A driverless truck has a hollow pod at each front corner of its bumper, with a safety scanner hanging inside. This part closes the pod's top and carries the scanner. Sizes are x from the truck's centre plane outward and y from the bumper's front edge rearward.

- The pod's steel walls end 209 mm above the floor. Their outer faces lie at y = 10 and x = 460, joined by a 95 mm radius, and at y = 406. The inner wall spans x = 269 to 275, back to y = 166.
- The scanner, 1.2 kg, hangs from two M5 screws at (368, 68) and (402, 102), and must keep its aim under jolts.
- A plastic cowl sits on top, held from below by 4.2 mm screws at (284, 174) and (345, 242).
- Keep 2 mm clear of the truck's skirt, a line from (232, 128) to (377, 300), and of its flank at x = 385 further back.
- 800 a year, for left and right pods.

Everything that this part meets lies in one plane, so it is a flat plate, laser-cut from 6 mm S235. The steel welds readily to the pod's walls.

The outline follows the walls' outer faces, with the same 95 mm corner, so the seam runs flush round the outside. Behind the corner the plate steps back to x = 387, which leaves 2 mm to the flank. Its slanted edge runs parallel to the skirt, 2.5 mm away.

Two 5.5 mm holes take the scanner's M5 screws and two 4.5 mm holes the cowl's. The nearest cowl hole has its centre 7.6 mm from the slanted edge, enough for a screw that holds only a plastic cover.

The plate has no countersinks or bends, so neither face is special. Turned over, the same piece fits the other pod, and one cutting program makes all 800.

CAD program (CadQuery, mm):

```python
"""Pod top."""

import cadquery as cq

CLEAR = {3: 3.4, 4: 4.5, 5: 5.5, 6: 6.6, 8: 9, 10: 11, 12: 13.5, 16: 17.5}  # ISO 273 clearance holes
BODY_HALF = 385
COWL_SCREWS = [(284, 174), (345, 242)]
POD_X0, POD_X1, POD_Y0, POD_Y1, POD_R = 275, 460, 10, 400, 95
POD_T = 6
POD_HEEL = [(BODY_HALF + 2, POD_Y1 + POD_T), (BODY_HALF + 2, 283), (366, 283)]
SCANNER_AT = (368, 102)
SCANNER_HOLES = [(0, -34), (34, 0)]


def shifted(points, dx, dy):
    return [(x + dx, y + dy) for x, y in points]


plate = (
    cq.Workplane("XY")
    .polyline([(POD_X0 - POD_T, POD_Y0), (POD_X1, POD_Y0), (POD_X1, POD_Y1 + POD_T), *POD_HEEL, (POD_X0 - POD_T, 168)])
    .close()
    .extrude(POD_T)
    .edges(">(1,-1,0)")
    .fillet(POD_R)
    .edges("<(1,1,0) or >(1,1,0)")
    .fillet(3)
)
plate = (
    plate.faces(">Z")
    .workplane(origin=(0, 0, 0))
    .pushPoints(shifted(SCANNER_HOLES, *SCANNER_AT))
    .hole(CLEAR[5])
    .faces(">Z")
    .workplane(origin=(0, 0, 0))
    .pushPoints(COWL_SCREWS)
    .hole(CLEAR[4])
)

result = plate
```
